- Covers the belt that bends a welding robot's wrist, on the outside of one arm of its fork.
- Datum: the wrist's bend axis at (0, 0), x toward the elbow, z up; heights from the fork's flat outer face.
- The face's outline is made of arcs joined by tangents: centre (0, 0) radius 52; (198, −104) radius 100, hollow; (353, 14) radius 18; (349, 86) radius 22; (231, −42) radius 150.
- M4 threads: (−33, ±33), (76, 63), (76, −25), (168, 85), (176, 2), (271, 3), (361, 6), (359, 96).
- Driven pulley at (0, 0): 32 mm across, up to height 12.2. Motor pulley and shaft at (306, 66): up to height 11.
- Close to the arc: spatter, heat and knocks; IP54.
- 400 a year.

The outline is curved, and the cover needs depth and has to take knocks near the arc. A shallow sand casting in A356 gives that; plastic would suffer from spatter, and 400 a year don't pay for a die.

It stands 17 mm high with 4 mm walls and 2° of draft, so the roof's inside lies at 13 mm. That is 2 mm over the motor's shaft but only 0.8 mm over the driven pulley, less than a cast face may stray. There the roof is milled out 1 mm deeper, which makes sure of 1.8 mm; the cut is 76 mm across, wider than this pulley needs.

Nine bosses take M4 screws on seats 9 mm above the rim, so the heads lie 4 mm below the surface, out of the spatter. At (−33, ±33), though, the fork's outline would leave only 1 mm of wall outside the heads' 7.5 mm holes, and a cast face may stray as far, so a hole could break out through the side. The cover's outside therefore swells to 14 mm across round these two screws; that leaves 2.7 mm and stands 1.6 mm over the fork's edge. The rim is milled flat and seals on liquid gasket.

The part in CadQuery (millimetres):

```python
"""Far wrist cover.

The wrist's bend axis lies at x = -1036, z = 0, and the fork's outer face at y = 90; heights run toward +y.
"""

import math
import cadquery as cq

FOREARM = 1036                          # from the origin to the wrist's bend axis
STOCK = 2.5                             # on faces that are machined
CLEAR = 4.5                             # clearance hole of an M4 screw


def grown(circles, by):
    return [(a, b, r + by) for a, b, r in circles]


def bends(circles):
    """Each circle of an outline with the angles at which the outline meets and leaves it."""
    leave = [math.atan2(q[1] - p[1], q[0] - p[0]) - math.acos((p[2] - q[2]) / math.dist(p[:2], q[:2]))
             for p, q in zip(circles, circles[1:] + circles[:1])]
    return [(a, b, r, t0, t0 + ((t1 - t0) % math.tau if r >= 0 else -((t0 - t1) % math.tau)))
            for (a, b, r), t0, t1 in zip(circles, leave[-1:] + leave, leave)]


def sketch(level, circles):
    """Draws an outline of arcs and their tangents at a height; it extrudes toward -y."""
    arcs = [[(a + r * math.cos(t), b + r * math.sin(t)) for t in (t0, (t0 + t1) / 2, t1)]
            for a, b, r, t0, t1 in bends(circles)]
    outline = cq.Workplane("XZ", origin=(0, level, 0)).moveTo(*arcs[0][0])
    for (_, middle, end), following in zip(arcs, arcs[1:] + arcs[:1]):
        outline = outline.threePointArc(middle, end).lineTo(*following[0])
    return outline.wire()


def nearest(circles, at):
    """The point of an outline that lies nearest to a spot."""
    points = []
    arcs = bends(circles)
    for (a, b, r, t0, t1), (c, d, s, u, _) in zip(arcs, arcs[1:] + arcs[:1]):
        way = math.copysign(1, r)
        t = math.atan2(way * (at[1] - b), way * (at[0] - a))
        if (t - min(t0, t1)) % math.tau <= abs(t1 - t0):
            points.append((a + r * math.cos(t), b + r * math.sin(t)))
        x, y = a + r * math.cos(t1), b + r * math.sin(t1)
        dx, dy = c + s * math.cos(u) - x, d + s * math.sin(u) - y
        along = ((at[0] - x) * dx + (at[1] - y) * dy) / (dx * dx + dy * dy)
        along = min(max(along, 0), 1)
        points.append((x + along * dx, y + along * dy))
    return min(points, key=lambda p: math.dist(p, at))


FORK_OUTLINE = [(-FOREARM, 0, 52), (-838, -104, -100), (-683, 14, 18), (-687, 86, 22), (-805, -42, 150)]
TINE_OUT = 90
WRIST_COVER_Y = 107
COVER_WALL = 4
WRIST_COVER_SEAT = 9
PULLEY_ROOM, PULLEY_ROOM_Y = 76, 104                    # milled out over the driven pulley; as wide as the 72 mm pulley on the fork's other arm needs
WRIST_COVER_SCREWS = [(-1069, 33), (-1069, -33), (-960, 63), (-960, -25), (-868, 85), (-860, 2), (-765, 3), (-675, 6), (-677, 96)]       # sunk, their heads painted
# The cover follows the fork's outline, but swells round the first two screws, where that would leave only 1 of wall outside their heads.
WRIST_COVER_OUTLINE = [c for at in WRIST_COVER_SCREWS[:2] for c in (FORK_OUTLINE[0], (*at, 7))] + FORK_OUTLINE

HEIGHT = WRIST_COVER_Y - TINE_OUT
DRAFT = 2
BOSS = 11

# The room inside the cover, which leaves a boss for each screw
room = (
    sketch(TINE_OUT - STOCK - 1, grown(FORK_OUTLINE, -COVER_WALL))
    .extrude(-(HEIGHT - COVER_WALL + STOCK + 1), taper=DRAFT)
    .faces(">Y").edges().fillet(2)
)
for at in WRIST_COVER_SCREWS:
    at_wall, radius = nearest(grown(FORK_OUTLINE, 2), at), BOSS / 2 + 0.03 * HEIGHT
    boss = sketch(WRIST_COVER_Y, [(*at, radius), (*at_wall, radius + 2)]).extrude(HEIGHT + STOCK + 2, taper=1.5)
    room = room.cut(boss)

casting = (
    sketch(TINE_OUT - STOCK, WRIST_COVER_OUTLINE)
    .extrude(-(HEIGHT + STOCK), taper=DRAFT)
    .faces(">Y").edges().fillet(3)
    .cut(room)
)

# rim
rim = sketch(TINE_OUT, grown(WRIST_COVER_OUTLINE, 2)).extrude(6)

# room for the pulley
pulley_room = (
    cq.Workplane("XZ", origin=(-FOREARM, PULLEY_ROOM_Y, 0))
    .circle(PULLEY_ROOM / 2)
    .extrude(PULLEY_ROOM_Y - (WRIST_COVER_Y - COVER_WALL) + 0.5)
)

# screw heads
top = cq.Workplane("XZ", origin=(0, WRIST_COVER_Y, 0))
heads = top.pushPoints(WRIST_COVER_SCREWS).circle(7.5 / 2).extrude(HEIGHT - WRIST_COVER_SEAT)

# cover screws
top = cq.Workplane("XZ", origin=(0, WRIST_COVER_Y, 0))
screws = top.pushPoints(WRIST_COVER_SCREWS).circle(CLEAR / 2).extrude(HEIGHT + 2)

result = casting.cut(rim).cut(pulley_room).cut(heads).cut(screws)
```
